A camera frame stands on a robot's sheet deck, and the deck's front overhangs its supports. Two of these parts, at x ±50 mm, must keep it from sagging. Datum: robot's middle, front −y.

- Deck: aluminium, 4 mm thick, 590 wide, held from below only behind y −275. It has 5.5 mm holes on the part's middle line at y −300, −220 and −20.
- Frame posts, 40 mm square, stand at y −430 and 30, with their inner faces at x ±70.
- Brackets and cable mounts should fix to the part at places chosen later.
- Load at the front posts: 250 N.
- The cameras sit 570 mm above the deck, so tilt matters more than strength.
- 40 a year, outdoors.

First, what the sheet does alone. With 250 N at the front posts, 155 mm beyond its support, a 590 x 4 mm section tilts by 250 x 155² / (2 x 70,000 x 3,147) = 0.014 rad. At the cameras that is 8 mm, so the deck needs a deep rib.

I use 40 x 40 mm slotted 6063 bar, ten times as deep as the sheet, sawn to 500 mm so that it runs past the full depth of both pairs of posts, from y −450 to 50. At x ±50 it just fills the room up to the posts' inner faces. Its slots take brackets anywhere.

Four plain 5.5 mm holes go right through on the middle line, between the two slots, where a land of nearly 14 mm carries the screw's head. Long M5 screws then clamp bar and deck together.

The front hole is 40 mm from the bar's front end, at y −410, close behind the front posts. The bar lies on top of the deck, so ahead of its first screw the sheet can sag away from it. With the deck's three holes alone that screw would be at y −300, and the front posts stand 130 mm further on. There the sheet alone would tilt by 250 x 130² / (2 x 70,000 x 3,147) = 0.0096 rad, still 5.5 mm at the cameras. From y −410 it is only 20 mm to the posts' middle, and the same sum gives 0.00023 rad, or about 0.1 mm. The deck has no holes there, so I ask its designer for two more of 5.5 mm, at x ±50, y −410.

CAD program (build123d, mm):

```python
"""Foot rail. Its z runs rearward from the front end, which lies at the robot's y = -450; its y points down."""

from build123d import *

CELL, SLOT_W, SLOT_LIP, SLOT_ROOM, SLOT_SIDE, SLOT_FLOOR, SLOT_DEPTH, CORE_D, BAR_R = 20, 6.2, 1.5, 12, 2.9, 5.6, 6.1, 4.2, 1.5
HOLLOW = [(2.9, 1.8), (2.9, 4), (6.1, 7.2)]  # half widths and depths of an arm of the cross-shaped hollow
BAR = 2 * CELL
END_THREAD_L, HEAD_SEAT_D, HEAD_SEAT_L = 16, 10, 6.2
FRAME_L = 500
RAIL_BOLTS = (40, 150, 230, 430)  # the first holds the deck up close behind the front posts
CLEAR = {3: 3.4, 4: 4.5, 5: 5.5, 6: 6.6, 8: 9}
Y = Vector(0, 1, 0)
Z = Vector(0, 0, 1)


def facing(at, up, across=None):
    """A place whose z points along up, and whose x along across."""
    return Plane(origin=at, x_dir=across, z_dir=up).location


def outline(points):
    """A flat face inside a polygon, given either way round."""
    area = sum(a[0] * b[1] - a[1] * b[0] for a, b in zip(points, points[1:] + points[:1]))
    with BuildSketch() as flat:
        Polygon(*(points if area > 0 else points[::-1]), align=None)
    return flat.sketch


def bar_cells(nx, ny):
    return [((i - (nx - 1) / 2) * CELL, (j - (ny - 1) / 2) * CELL) for i in range(nx) for j in range(ny)]


def bar_section(nx, ny):
    """Slotted bar of nx by ny cells: a slot in each outer face of a cell, a screw core in its middle, a hollow between cells."""
    half = [(SLOT_W / 2, -1), (SLOT_W / 2, SLOT_LIP), (SLOT_ROOM / 2, SLOT_LIP), (SLOT_ROOM / 2, SLOT_SIDE), (SLOT_FLOOR / 2, SLOT_DEPTH)]
    both_sides = lambda side: outline([(w, -d) for w, d in side] + [(-w, -d) for w, d in side[::-1]])
    slot = both_sides(half)
    arms = {n: both_sides(HOLLOW + [(HOLLOW[-1][0], n * CELL / 2 + 1)]) for n in (1, 2)}
    with BuildSketch() as section:
        RectangleRounded(nx * CELL, ny * CELL, BAR_R)
        for turn, wide, deep in ((0, nx, ny), (90, ny, nx), (180, nx, ny), (270, ny, nx)):
            face = Rot(0, 0, turn) * Pos(0, deep * CELL / 2)
            with Locations(*[face * Pos(*cell) for cell in bar_cells(wide, 1)]):
                add(slot, mode=Mode.SUBTRACT)
            if wide == 2:
                with Locations(face):
                    add(arms[deep], mode=Mode.SUBTRACT)
        with Locations(*bar_cells(nx, ny)):
            Circle(CORE_D / 2, mode=Mode.SUBTRACT)
    return section.sketch


def slotted_bar(nx, ny, length, bolts=(), tapped=(), tapped_ends=(0, 1)):
    """Along z from 0. bolts: x, z and counterbored side of cross holes along y; tapped: the cores that are tapped M5."""
    with BuildPart() as bar:
        extrude(bar_section(nx, ny), amount=length, dir=Z)
        for x, z, side in bolts:
            with Locations(facing((x, 0, z), Y)):
                Hole(CLEAR[5] / 2, BAR)
            if side:
                with Locations(facing((x, side * ny * CELL / 2, z), Y)):
                    Hole(HEAD_SEAT_D / 2, HEAD_SEAT_L)
        if tapped:
            with Locations(*[(x, y, end * length) for end in tapped_ends for x, y in tapped]):
                Hole(5 / 2, END_THREAD_L)
    return bar.part


FOOT_RAIL = dict(nx=2, ny=2, length=FRAME_L, bolts=[(0, z, 0) for z in RAIL_BOLTS])

result = slotted_bar(**FOOT_RAIL)
```
